When a robot's tailgate is shut, its top rail fills the gap in the rear railing. When the gate drops, the rail swings down with it.

Widths are from the centre plane.
- The fixed rails on both sides are 30 mm square and level with this one. Their capped ends stand at 403 mm.
- Three upright gate posts, 30 mm square, meet the rail's underside at 0 and ±355 mm.
- Each end is closed by a cap with a head 4 mm thick.
- The ends must pass the fixed rails freely, with room for welding scatter and hinge play.
- Load: 700 N rearward, from cargo leaning on the gate on a 30% slope.
- The crew lifts the gate by hand, using this rail as its grip.
- Annual need: 200.

The rail continues the line of its neighbours, so it takes their section: 30 mm square tube, here with a 1.5 mm wall.

Its length comes from the gap. From 403 mm I take 6 mm for free movement and 4 mm for the cap's head, which leaves 393 mm a side, or 786 mm in all. The gate turns about a crosswise axis, so the 6 mm stays the same all the way down.

Even if the whole 700 N acts midway between two posts, the moment is 700 N × 355 mm / 4 = 62 N m and the stress about 42 MPa. Mild steel is enough, and the thin wall keeps the gate light to lift.

Both ends are sawn square and left open for push-in caps, which cover the cut edges where hands take hold.

The model, in FreeCAD:

```python
"""Gate rail. It runs along Z from one end, so the centre plane lies at z = 393."""

import FreeCAD as App
import Part
from FreeCAD import Vector

PLATE_T = 3
HULL_U = 410
INNER_U = HULL_U - PLATE_T
TUBE = 30
GATE_GAP, PLUG_HEAD = 6, 4
GATE_RAIL_U = INNER_U - GATE_GAP - 2 * PLUG_HEAD

SQUARE = {"w": TUBE, "h": TUBE, "wall": 1.5, "r": 3}


def rounded_bar(w, h, r, length):
    """A bar along Z, centred on the axis, with its long edges rounded."""
    bar = Part.makeBox(w, h, length, Vector(-w / 2, -h / 2, 0))
    long_edges = [e for e in bar.Edges if e.BoundBox.ZLength > length / 2]
    return bar.makeFillet(r, long_edges)


stock, length = SQUARE, 2 * GATE_RAIL_U
outside = rounded_bar(stock["w"], stock["h"], stock["r"], length)
inside = rounded_bar(stock["w"] - 2 * stock["wall"], stock["h"] - 2 * stock["wall"], stock["r"] - stock["wall"], length)

result = outside.cut(inside)
Part.show(result)
```
